We need 1,000 a year of this leg for an indoor side table; it leans 4 degrees and takes up to 250 N down and 28.5 Nm at its joints. Heights are along its axis from the foot. On one side, a steel plate 74 x 14 x 4 mm with round ends spans heights 317 to 391, its face 13 mm from the axis, with 3.5 x 25 mm wood screws at 324, 351 and 384; a square rail end, 20 mm wide, bears on that face from 371 down to 319. Two 8 mm stud heads enter through the plate at 341.5 and 368.5, drop 10 mm, and need 3 mm of room behind it. At 90 degrees to this, anticlockwise from above, a second rail is glued on with 8 mm dowels at 366 and 392, 17 mm deep. A loose tray lies at 371 to 386 and is located by the leg's head; above 371 nothing may reach 15.5 mm from the axis.

The head must guide a tray and the middle must hold two joints, so I turn the leg from solid teak and oil it. It is a plain 30 mm cylinder from 315 to 413 mm, which gives both joints one diameter. A full dome above steers the tray down. Below, the leg tapers to 23 mm with a 7 mm round at the foot.

The plate's recess is routed 1 mm larger than the plate. A flat beside its lower end lets the rail's square corners in, where the recess's round end would foul them. Behind the plate, two pockets 9 mm wide and 3 mm deep clear the stud heads and leave 2 mm of wood to the lower dowel hole.

Dowel holes are 18.5 mm deep, 1.5 mm more than the dowel, for glue. The 2.5 mm pilots stop 2.3 mm short of the far side.

The part in CadQuery (millimetres):

```python
"""Left leg."""

import math

import cadquery as cq

LEG_L = 428
LEG_D = 30
FOOT_D = 23
FOOT_R = 7
TAPER_AT = 315
RAIL_T = 20
LONG_H = 52
LONG_TOP_AT = 371
DOWEL_D = 8
DOWEL_IN_LEG = 17
DOWELS_AT = (366, 392)
GLUE_ROOM = 1.5
PLATE_W = 14
PLATE_T = 4
PLATE_SUNK = 2  # the plate's corners lie within the leg's round, where the tray cannot reach them
PLATE_SCREWS = (13, -20, -47)  # one on each side of every keyhole
PLATE_L = PLATE_SCREWS[0] - PLATE_SCREWS[-1] + PLATE_W
PLATE_MID = (PLATE_SCREWS[0] + PLATE_SCREWS[-1]) / 2
STUD_PITCH = 27
STUDS = (-(LONG_H - STUD_PITCH) / 2, -(LONG_H + STUD_PITCH) / 2)
DROP = 10  # from a keyhole's mouth to its seat
RECESS_PLAY = 1
POCKET_W = 9
POCKET_DEPTH = 3
SCREW_L = 25
PILOT_D = 2.5
PILOT_ROOM = 0.7
LEG_DOWEL_DEPTH = DOWEL_IN_LEG + GLUE_ROOM
LEG_PILOT_DEPTH = SCREW_L - PLATE_T + PILOT_ROOM
PLATE_FACE = cq.Plane(origin=(LEG_D / 2 - PLATE_SUNK, 0, LONG_TOP_AT), xDir=(0, 1, 0), normal=(1, 0, 0))
side = 1

# the foot's rounding starts and ends this far from the corner
lean = math.atan2((LEG_D - FOOT_D) / 2, TAPER_AT)
setback = FOOT_R * math.tan(math.pi / 4 - lean / 2)

leg = (
    cq.Workplane("XZ")
    .moveTo(0, LEG_L)
    .lineTo(0, 0)
    .lineTo(FOOT_D / 2 - setback, 0)
    .tangentArcPoint(
        (FOOT_D / 2 + setback * math.sin(lean), setback * math.cos(lean)), relative=False
    )
    .lineTo(LEG_D / 2, TAPER_AT)
    .lineTo(LEG_D / 2, LEG_L - LEG_D / 2)
    .tangentArcPoint((0, LEG_L), relative=False)
    .close()
    .revolve(360, (0, 0, 0), (0, 1, 0))
)

recess = (
    cq.Workplane(PLATE_FACE)
    .center(0, PLATE_MID)
    .slot2D(PLATE_L + RECESS_PLAY, PLATE_W + RECESS_PLAY, 90)
    .extrude(PLATE_T, both=True)
)

# a flat, level with the plate, lets the rail's square end in
flat = (
    cq.Workplane(PLATE_FACE)
    .center(0, -(LONG_H + RECESS_PLAY) / 2)
    .rect(RAIL_T, LONG_H + RECESS_PLAY)
    .extrude(PLATE_SUNK)
)

pockets = (
    cq.Workplane(PLATE_FACE)
    .workplane(offset=-PLATE_T)
    .pushPoints([(0, y + DROP / 2) for y in STUDS])
    .slot2D(DROP + POCKET_W, POCKET_W, 90)
    .extrude(-POCKET_DEPTH)
)

pilots = (
    cq.Workplane(PLATE_FACE)
    .workplane(offset=-PLATE_T)
    .pushPoints([(0, y) for y in PLATE_SCREWS])
    .circle(PILOT_D / 2)
    .extrude(-LEG_PILOT_DEPTH)
)

dowel_holes = (
    cq.Workplane("XZ", origin=(0, side * LEG_D / 2, 0))
    .pushPoints([(0, z) for z in DOWELS_AT])
    .circle(DOWEL_D / 2)
    .extrude(side * LEG_DOWEL_DEPTH)
)

result = leg.cut(recess).cut(flat).cut(pockets).cut(pilots).cut(dowel_holes)
```
